- In a toy robot, a push rod swings the arm through this lever. When a child turns the arm, the lever must let the arm's shaft slip.
- Datum: the shoulder axis; x is the distance from the robot's middle plane.
- Arm shaft (acetal): a spigot 5.6 across from x 13 to 25.4, where it steps up to 10.2.
- A coil spring, 7.8 outside and 6 inside, sits on the spigot from x 13 to 20 and pushes outward with 25 N.
- The torso's rib, x 23.5 to 24.8, has a 10.5 bore that carries this end of the shoulder: up to 105 N across the axis.
- The rod is 2.4 thick and lies just inside x 8. Its steel pin sits 9.5 from the axis, with a knurled tip 2 across and 3.6 long that points outward from x 8.
- The lever swings ±15°. The joint slips at 0.04 N m, which puts up to 5 N on the rod.
- 200,000 a year, for indoor play.

Two jobs meet here: a bearing in the rib and a friction face on the shaft. A hub 10.2 across does both. It turns in the rib's bore, and its end is pressed on the shaft's step at x 25.4. Nylon suits it, as it rubs on acetal and carries the side load; it is moulded in one piece.

The bore is 5.8, free on the spigot, so the spring sets the slip as long as nobody pulls the arm sideways to its axis. The spring bears on the inner face at x 20.

The rod runs 12 mm further in than the lever's arm. A long boss bridges that gap, from the arm to x 8. With 5 N on the rod, 13 mm out, its root sees 67 N mm / 10 mm³ ≈ 7 MPa.

The pin's seat is 1.92 across, 0.08 under the knurl, and 3.6 long. Behind it the boss is cored from the other end, which keeps its wall thin. The arm is 2.8 thick and 4.4 wide.

The part in FreeCAD (millimetres):

```python
"""Shoulder lever. The arm's clutch: the spring presses it on the shaft's shoulder.

The shoulder axis is z (w in the helpers). z = 0 is the outer face of the lever's arm, and z runs inward:
the brief's x is 22.8 - z. The program's own x runs along the lever's arm.
"""

import math
import FreeCAD as App
import Part
from FreeCAD import Vector

RIB_DRAFT = 0.6
SLIP = 0.2
LEAD = 0.4  # lead-in chamfers
POST_D = 4.4
SHAFT_D = 2
KNURL_GRIP = 0.08
CRANK_IN = 8
CRANK_R = 9.5
ROD_PIN_TIP = 3.6
SLEEVE_D = 10.2
LEVER_IN = 20
LEVER_OUT = 22.8
CLUTCH_X = 25.4
ARM_SPIGOT_D = 5.6
PRESSED_D = SHAFT_D - KNURL_GRIP
GEAR_LEAD = 0.3


def cone(at, d, w0, w1, draft=RIB_DRAFT):
    """A round boss or hole, d across at w0, that widens upward by draft."""
    base, top = Vector(*at, w0), d / 2 + (w1 - w0) * math.tan(math.radians(draft))
    return Part.makeCone(d / 2, top, w1 - w0, base) if draft else Part.makeCylinder(d / 2, w1 - w0, base)


def bore(at, d, mouth, floor, tight=False):
    """A blind hole that narrows toward its floor. It is d across at its mouth, or at its floor if tight."""
    deep = abs(floor - mouth)
    taper = deep * math.tan(math.radians(RIB_DRAFT))
    wide = d / 2 + (taper if tight else 0)
    return Part.makeCone(wide, wide - taper, deep, Vector(*at, mouth), Vector(0, 0, floor - mouth))


def lead_in(at, d, mouth, way, size=LEAD):
    """The chamfer at the mouth of a hole that runs from there along way * w."""
    return Part.makeCone(d / 2 + size, d / 2 - 0.1, size + 0.1, Vector(*at, mouth), Vector(0, 0, way))


def lever_core():
    """The hollow of the lever's long boss, behind the rod pin's seat."""
    return bore((CRANK_R, 0), SHAFT_D, 0, LEVER_OUT - CRANK_IN - ROD_PIN_TIP, tight=True)


hub, thick, boss, pin = LEVER_OUT - CLUTCH_X, LEVER_OUT - LEVER_IN, LEVER_OUT - CRANK_IN, (CRANK_R, 0)
lever = cone((0, 0), SLEEVE_D, hub, thick, 0)
lever = lever.fuse(Part.makeBox(CRANK_R, POST_D, thick, Vector(0, -POST_D / 2, 0)))
lever = lever.fuse(cone(pin, POST_D + 0.4, 0, boss, -RIB_DRAFT)).removeSplitter()
for tool in (
    cone((0, 0), ARM_SPIGOT_D + SLIP, hub, boss, 0),
    lead_in((0, 0), ARM_SPIGOT_D + SLIP, hub, 1),
    lever_core(),
    cone(pin, PRESSED_D, 0, boss, 0),
    lead_in(pin, PRESSED_D, boss, -1, GEAR_LEAD),
):
    lever = lever.cut(tool)

result = lever.removeSplitter()
Part.show(result)
```
